- Closes the underside of a small desk figure with beating wings, carries its circuit board, and is what the figure lies on.
- Datum: centreline, y aft, z up from the desk; mm.
- Body above: flat rim at z 14, from y -13 to 59.5 and up to 47 wide. It takes 1.7 x 6 screws at (±14, -4.5) and (±14.7, 40), in recesses 4.3 wide and 1 deep.
- Board: 22.6 wide, y 26 to 53, z 6.5 to 7.5; 1.7 mm screws at (±8.2, 28.5).
- USB-C socket under the board: 8.94 x 3.26, centred at x 5.6, mouth at y 54.2 facing aft.
- Switch slider: 2 x 2, facing aft, its end at y 56.8, centred at x -5.4, z 9.7, travel 2. Trimmer at (0, 36.5), set from below.
- Motor above the board, down to z 9.5.
- Two crank gears in front of the board, at x ±9, y 15 to 20, down to z 4.5.
- Drive rods cross both sides near y 11 to 16, down to z 8.5.
- Four stick-on feet, 6 wide, 2 thick.
- 50 a year, opened for service.

This is a shell full of posts and windows, needed 50 times a year, so it is powder-printed in PA12 without a mould. The floor is 1.5 mm thick and the rear wall 1.3 mm.

Four 6 mm towers rise to the rim. The screws sink into them from below until only 1.5 mm of nylon is left between head and rim, so 6 mm screws do in a cover 12 mm deep. A 3.8 mm spigot on each tower locates the cover in the body.

The board stands on two 4 mm posts. Its socket reaches 1 mm into the rear wall, and the switch's slider passes through it to 3.6 mm beyond the inner face, so the board goes in 4 mm forward and then slides aft. The socket's shell hangs to z 3.24, below the floor at 3.5, so the USB window runs on forward as a shallow trench. A second window passes the slider, and a 3.5 mm hole in the sole reaches the trimmer. Each side is notched for the rods.

CAD program (CadQuery, mm):

```python
"""Belly."""

import math
import cadquery as cq

SPLAY = 10  # both hinges of a wing open toward the nose
ROOT_X, ROOT_Y, ROOT_Z = 29, -1.5, 20
ROOT = dict(gap=3.4)
UNDERSIZE = 0.02  # a hole prints small: it is drawn this much under the drill or reamer that finishes it
LEAD_IN = 0.3
SEAM, SOLE, FLOOR, TRANSOM = 14, 2, 3.5, 54.5  # the belly's rim, underside, floor and rear face
WALL, RIM = 1.6, 0.6


def flank(y, z, inset=0):
    """A corner on the flat side of the body that faces the wing's root."""
    a = math.radians(SPLAY)
    return (ROOT_X - (ROOT["gap"] + inset) / math.cos(a) - (y - ROOT_Y) * math.tan(a), y, z)


BACK_ROWS = [
    [(0, -20.5, 30.5), (5, -20, 29.5), (10, -20, 29.5), (19.5, -21, 28.5), (21.5, -18.5, 27), (22, -21, 24.5), (23, -21.5, 23.5), (20.5, -18, 16.5), (14.5, -13, SEAM)],
    [(0, -18.5, 32), (5.5, -18.5, 31.5), (11, -19, 31), (19, -16.5, 29.5), (21.5, -9.5, 27), (23.5, -9, 24), (24.5, -9, 21), (24.5, -6.5, 17.5), (20.5, -9, SEAM)],
    [(0, -13, 32.5), (5.5, -13, 31.5), (11, -13, 31.5), (17.5, -4.5, 29.5), flank(-0.5, 25), flank(-3, 23.5), flank(-7.5, 20.5), flank(-2, 17.5), (22.5, -2, SEAM)],
    [(0, 6, 34.5), (4.5, 5.5, 34), (9, 6, 33), (16.5, 4.5, 30.5), *(flank(9, z) for z in (26.5, 23, 20, 17, SEAM))],
    [(0, 21.5, 33), (4, 21, 32.5), (8, 21.5, 31.5), (14.5, 22, 29), *(flank(22.5, z) for z in (26, 23, 20, 17, SEAM))],
    [(0, 46.5, 25.5), (3, 46.5, 25.5), (5.5, 47, 25), (11, 47, 24), flank(44.5, 24), flank(46.5, 23), flank(47.5, 20), flank(46.5, 17), flank(45, SEAM)],
    [(0, 53.5, 24), (2.5, 54, 23.5), (5.5, 54, 23), (9, 54, 22.5), (11, 54, 22), (12, 54, 20.5), (12.5, 54, 18.5), (12.5, 54, 16.5), (12, 54, SEAM)],
    [(0, 60, 21.5), (1.5, 60, 21.5), (3, 60.5, 21), (4.5, 61, 20.5), (5.5, 61, 19), (6, 61, 18), (6, 61, 17), (6, 60.5, 15.5), (5.5, 59.5, SEAM)],
]
SEAM_LINE = [(0, BACK_ROWS[0][-1][1]), *(row[-1][:2] for row in BACK_ROWS), (0, BACK_ROWS[-1][-1][1])]
BELLY_LINES = {
    SEAM: SEAM_LINE,
    SEAM - RIM: SEAM_LINE,
    12: [(0, -11), (13.5, -10.5), (19.3, -6.5), (21.5, -0.3), (22.8, 9.5), (21, 23), (17.3, 45), (14.2, 51.5), (12, TRANSOM), (0, TRANSOM)],
    SOLE: [(0, 5), (10, 5.5), (14, 7.5), (15.8, 11), (17.2, 16), (18.5, 24), (17.2, 45), (14.2, 51.5), (12, TRANSOM), (0, TRANSOM)],
}
TRANSOM_IN = TRANSOM - 1.3
HOLD_STERN = [(15.9, 44.5), (13, 50.9), (11.3, TRANSOM_IN), (0, TRANSOM_IN)]
HOLD_LINES = {
    SEAM: [(0, -10), (13.5, -10), (18.5, -7), (20.5, -1.5), *(flank(y, 0, WALL)[:2] for y in (9, 22.5)), (15.8, 44.5), (12.2, 50.9), (10.7, TRANSOM_IN), (0, TRANSOM_IN)],
    12: [(0, -8.3), (12.7, -8), (17.6, -4.8), (19.7, 0.3), (20.9, 10), (19.4, 23), *HOLD_STERN],
    FLOOR: [(0, 5.3), (9.8, 5.7), (13.5, 7.4), (15, 11), (16.2, 16), (17.3, 24), *HOLD_STERN],
}
ROD_THICK = 1
INNER_ROD_Y, OUTER_ROD_Y = 13.5, 18  # the rods' planes, in the wing frame
ROD_ROOM = 1
PORT_LOW, PORT_HIGH, PORT_DEEP, PORT_R = -12.5, -3, 7, 1  # where the rods leave the flank
END_PLAY = 0.4
PILOT_D = 1.35
CLEAR_D = 2
SINK_D = 3.7
BOSS_D = 6
UNDER_HEAD = 1.5
BELLY_SCREWS = [(side * x, y) for x, y in ((14, -4.5), (14.7, 40)) for side in (1, -1)]
SPIGOT_D, SPIGOT_HIGH = 3.8, 0.8
BOARD_TOP = 7.5
BOARD_THICK = 1
BOARD_BACK = TRANSOM_IN - 0.2
BOARD_SCREWS = [(side * 8.2, 28.5) for side in (1, -1)]
POST_D = 4
SWITCH, SLIDER, SWITCH_THROW, SWITCH_PLAY = (8.6, 4.4, 4.4), (2, 4, 2), 2, 0.8  # SK12D07 angled slide switch, on top of the board
SWITCH_AT, SLIDER_Z = (-5.4, BOARD_BACK - 0.2 - SWITCH[1] / 2), BOARD_TOP + SWITCH[2] / 2  # its slider stands out of the transom, beside the USB socket
TRIMMER_AT, TRIMMER_HOLE_D = (0, 36.5), 3.5  # the beat is preset once, with a screwdriver
USB_X = 5.6
USB_WIDE = 8.94
USB_HIGH = 3.26
USB_LONG = 6.8
USB_PLAY = 0.4
WINDOW_R = 0.5
BOARD_SLIDE = 4  # the board goes in this far forward, then aft into the transom


def whole(half):
    """A row round both sides, from its right half."""
    return [*half, *((-x, *rest) for x, *rest in half[-2:0:-1])]


def levels(lines):
    return [whole([(x, y, z) for x, y in line]) for z, line in lines.items()]


def faceted(rows):
    """A low-poly loft: triangles from row to row, each quadrilateral parted on its shorter diagonal; the ends are capped."""
    rows = [[cq.Vector(*p) for p in row] for row in rows]
    polygons = [rows[0], rows[-1]]
    for near, far in zip(rows, rows[1:]):
        for k in range(len(near)):
            a, b, c, d = near[k - 1], near[k], far[k], far[k - 1]
            shorter = (round((a - c).Length, 6), abs(a.x)) < (round((b - d).Length, 6), abs(b.x))
            polygons += [(a, b, c), (a, c, d)] if shorter else [(a, b, d), (b, c, d)]
    facets = [cq.Face.makeFromWires(cq.Wire.makePolygon(p, close=True)) for p in polygons]
    solid = cq.Solid.makeSolid(cq.Shell.makeShell(facets)).fix().clean()
    return cq.Workplane(obj=solid)


def as_printed(diameter):
    """The diameter of a hole before it is drilled or reamed to that diameter."""
    return diameter - UNDERSIZE


def rod_port():
    """The window in the right flank that both rods pass through."""
    return (
        cq.Workplane("YZ", origin=(-ROOT["gap"], 0, 0))
        .center((INNER_ROD_Y + OUTER_ROD_Y) / 2, (PORT_LOW + PORT_HIGH) / 2)
        .rect(OUTER_ROD_Y - INNER_ROD_Y + ROD_THICK + 2 * ROD_ROOM + END_PLAY, PORT_HIGH - PORT_LOW)
        .extrude(-PORT_DEEP)
        .edges("|X")
        .fillet(PORT_R)
        .rotate((0, 0, 0), (0, 0, 1), SPLAY)
        .translate((ROOT_X, ROOT_Y, ROOT_Z))
    )


def transom_window(x, z, wide, high):
    return (
        cq.Workplane("XZ", origin=(0, TRANSOM, 0))
        .center(x, z)
        .rect(wide, high)
        .extrude(USB_LONG + BOARD_SLIDE + 1)
        .edges("|Y")
        .fillet(WINDOW_R)
    )


# the hold, less the screw towers
towers = cq.Workplane("XY").pushPoints(BELLY_SCREWS).circle(BOSS_D / 2).extrude(2 * SEAM, both=True)
hold = faceted(levels(HOLD_LINES)).cut(towers)
belly = faceted(levels(BELLY_LINES)).cut(hold)

posts = (
    cq.Workplane("XY", origin=(0, 0, FLOOR))
    .pushPoints(BOARD_SCREWS)
    .circle(POST_D / 2)
    .extrude(BOARD_TOP - BOARD_THICK - FLOOR)
)
belly = (
    belly.union(posts)
    .copyWorkplane(cq.Workplane("XY", origin=(0, 0, BOARD_TOP - BOARD_THICK)))
    .pushPoints(BOARD_SCREWS)
    .hole(as_printed(PILOT_D))
)

spigots = (
    cq.Workplane("XY", origin=(0, 0, SEAM))
    .pushPoints(BELLY_SCREWS)
    .circle(SPIGOT_D / 2)
    .extrude(SPIGOT_HIGH)
)
belly = belly.union(spigots).edges(">Z").chamfer(LEAD_IN)

screws = cq.Workplane("XY").pushPoints(BELLY_SCREWS)
belly = belly.cut(screws.circle(SINK_D / 2).extrude(SEAM - UNDER_HEAD))
belly = belly.cut(screws.circle(CLEAR_D / 2).extrude(SEAM + UNDER_HEAD))

trimmer_hole = (
    cq.Workplane("XY", origin=(*TRIMMER_AT, SOLE))
    .circle(TRIMMER_HOLE_D / 2)
    .extrude(FLOOR - SOLE)
)
belly = belly.cut(trimmer_hole)

# windows for the USB Type-C receptacle and the switch's slider
belly = belly.cut(
    transom_window(USB_X, BOARD_TOP - BOARD_THICK - USB_HIGH / 2, USB_WIDE + USB_PLAY, USB_HIGH + USB_PLAY)
).cut(
    transom_window(SWITCH_AT[0], SLIDER_Z, SLIDER[0] + SWITCH_THROW + SWITCH_PLAY, SLIDER[2] + SWITCH_PLAY)
)

port = rod_port()
result = belly.cut(port).cut(port.mirror("YZ"))
```
